Turns the rotation of a screw into the height setting of a robotic mower's cutting unit. Datum: the screw's axis at the underside of the cutting unit's carrier plate.

- Screw: stainless steel, M8 × 1.25, up to 86 rpm, a few short moves a day.
- Carrier plate: 3 mm plastic with a 12.2 mm hole; two M4 × 8 screws come from above at 10.5 mm on either side, with heads 7.6 mm across.
- Force: 15 N of weight all the time, 200 N rated, 600 N in either direction if the drive stalls on an end stop.
- Room: 12 mm below the datum to a bearing, 22 mm above it; ribs on the plate leave 31 mm across.
- Inside the sealed chassis, greased at assembly, no later service.
- 10,000 a year.

Brass runs well on stainless steel with one greasing, and C360 cuts freely, so the nut is turned and tapped from bar.

The flange goes under the plate. The cutting unit's weight then rests on it directly, and the screws work only when the drive pushes down. At a 600 N stall they carry 300 N each, or 34 MPa in an M4 thread.

The thread is 14 mm long, about eleven turns. At roughly 15 mm² a turn, 600 N presses with 3.5 MPa, and 200 N with just over 1 MPa, low enough for slow wear.

The flange is 29 mm across and 5 mm thick. The M4 holes are tapped right through it, and the 8 mm screws fill it after passing the plate. The 12 mm body centres the nut in the plate and rises 9 mm above the flange; the screw heads clear it by 0.7 mm.

The part in CadQuery (millimetres):

```python
"""Lift nut."""

import cadquery as cq

SCREW_D = 8
NUT, NUT_SCREWS = (29, 5, 12, 14), [(0, 10.5), (0, -10.5)]  # flange, its thickness; body, length

LIFT_NUT_OUTLINE = [(SCREW_D / 2, -NUT[1]), (NUT[0] / 2, -NUT[1]), (NUT[0] / 2, 0), (NUT[2] / 2, 0), (NUT[2] / 2, NUT[3] - NUT[1] - 0.5),
                    (NUT[2] / 2 - 0.5, NUT[3] - NUT[1]), (SCREW_D / 2, NUT[3] - NUT[1])]


def make_lift_nut():
    return (
        cq.Workplane("XZ")
        .polyline(LIFT_NUT_OUTLINE)
        .close()
        .revolve(360, (0, 0, 0), (0, 1, 0))
        .faces("<Z")
        .workplane(origin=(0, 0, 0))
        .pushPoints(NUT_SCREWS)
        .hole(4)
    )


result = make_lift_nut()
```
